Design the removable outer cover for the rounded ends of a passenger pod, which hold its battery and motor drivers and must shed their heat; one pod needs two. Two 10 mm thick aluminium hangers, centred 405 mm either side of the middle, are glued to its inside and carry it. With heights from the ground and distances from the pod's middle, their outer edge stands upright at 928.4 mm up to a height of 250 mm, then curves inward at radius 260.4 mm. A fixed strip continues the curve from 61.3 degrees above the horizontal. Fenders stand 428.5 mm to each side, and a frame tube behind the foot spans 72 to 97 mm in height. The hangers stand on this tube, each held by one screw from below, and hook over pins higher up, so the cover must rise 10 mm before it comes outward. It gets knocks, damp and frequent removal for service.

The surface curves in one direction only, so it needs no tool: 1.5 mm 5052 sheet is laser-cut flat with all its openings, rolled and painted. It weighs about 1.5 kg, which one person lifts off easily.

The sheet stands upright from 82 mm, low enough to hide most of the frame tube, and then rolls through 60.3 degrees. The last 3 mm are straight, leaving a gap of about 1.6 mm to the fixed strip. As the cover rises off its pins, this sloping edge passes outside the strip with about 0.9 mm to spare between their broken edges. At 856 mm wide, it clears each fender by 0.5 mm.

For the heat there are three staggered rows of six-sided vents, 17 mm across, on the curve, and two rows of 7 x 30 mm slits below. Together they open about 44 cm², low for cool air and higher for warm. The cut edges are broken 0.3 mm, since hands hold them at every service.

CAD program (CadQuery, mm):

```python
"""End shell."""

import math
import cadquery as cq

EDGE_BREAK = 0.3  # on the cut edges of sheets, plates and tubes that a hand meets
HUMP_R, HUMP_Z, HUMP_Y = 262, 250, 428  # corner radius, height of its centre, half width
HUMP_OUT = 930
SHELL_T, SHELL_LOW, SHELL_ARC, SHELL_FLAT = 1.5, 82, 60.3, 3  # end shell: sheet, lower edge, degrees rolled, straight at its top edge
VENT_PITCH, VENT_COLUMNS, VENT_D = 115, 5, 17
VENT_ROWS = (68, 42, 16)  # along the sheet, above the start of the roll
VENT_SLIT, SLIT_ROWS = (7, 30), (-25, -75)


def cut_edges(sheet, t):
    """Where the two sides of a sheet of thickness t meet its rim and its openings."""
    sides = [face for face in sheet.faces().vals() if 2 * face.Area() > t * sum(edge.Length() for edge in face.Edges())]
    edges = [edge for face in sides for edge in face.Edges()]
    return [edge for edge in edges if sum(edge.isSame(other) for other in edges) == 1]


VENT_YS = [(k - (VENT_COLUMNS - 1) / 2) * VENT_PITCH for k in range(VENT_COLUMNS)]


def vents():
    """Cutters for staggered rows of six-sided vents with slits under them."""
    cutters = []
    for k, s in enumerate(VENT_ROWS + SLIT_ROWS):
        for y in VENT_YS[:VENT_COLUMNS - k % 2]:
            outline = cq.Workplane(shell_plane(y + VENT_PITCH / 2 * (k % 2), s))
            if s in VENT_ROWS:
                outline = outline.polygon(6, VENT_D)
            else:
                outline = outline.slot2D(VENT_SLIT[1], VENT_SLIT[0])
            cutters.append(outline.extrude(2 * SHELL_T, both=True))
    return cutters


def shell_plane(y, s):
    """Touches the end shell's middle layer at a distance s above the start of its roll; its x runs up the sheet."""
    r = HUMP_R - SHELL_T / 2
    a = max(s, 0) / r
    normal = cq.Vector(math.cos(a), 0, math.sin(a))
    origin = cq.Vector(HUMP_OUT - HUMP_R, y, HUMP_Z + min(s, 0)) + normal * r
    return cq.Plane(origin=origin, xDir=(-math.sin(a), 0, math.cos(a)), normal=normal)


def roll_point(r, degrees, straight=0):
    """Point (x, z) on the roll at radius r, then straight on along its tangent."""
    a = math.radians(degrees)
    return (
        HUMP_OUT - HUMP_R + r * math.cos(a) - straight * math.sin(a),
        HUMP_Z + r * math.sin(a) + straight * math.cos(a),
    )


def make_end_shell():
    """Rolled sheet over the outer end of a hump. It lifts off after two screws from below, and opens the hump for service."""
    outer, inner = HUMP_R, HUMP_R - SHELL_T
    piece = (
        cq.Workplane("XZ", origin=(0, HUMP_Y, 0))
        .moveTo(HUMP_OUT, SHELL_LOW)
        .lineTo(HUMP_OUT, HUMP_Z)
        .threePointArc(roll_point(outer, SHELL_ARC / 2), roll_point(outer, SHELL_ARC))
        .lineTo(*roll_point(outer, SHELL_ARC, SHELL_FLAT))
        .lineTo(*roll_point(inner, SHELL_ARC, SHELL_FLAT))
        .lineTo(*roll_point(inner, SHELL_ARC))
        .threePointArc(roll_point(inner, SHELL_ARC / 2), roll_point(inner, 0))
        .lineTo(HUMP_OUT - SHELL_T, SHELL_LOW)
        .close()
        .extrude(2 * HUMP_Y)
    )
    for vent in vents():
        piece = piece.cut(vent)
    return piece.newObject(cut_edges(piece, SHELL_T)).chamfer(EDGE_BREAK)


result = make_end_shell()
```
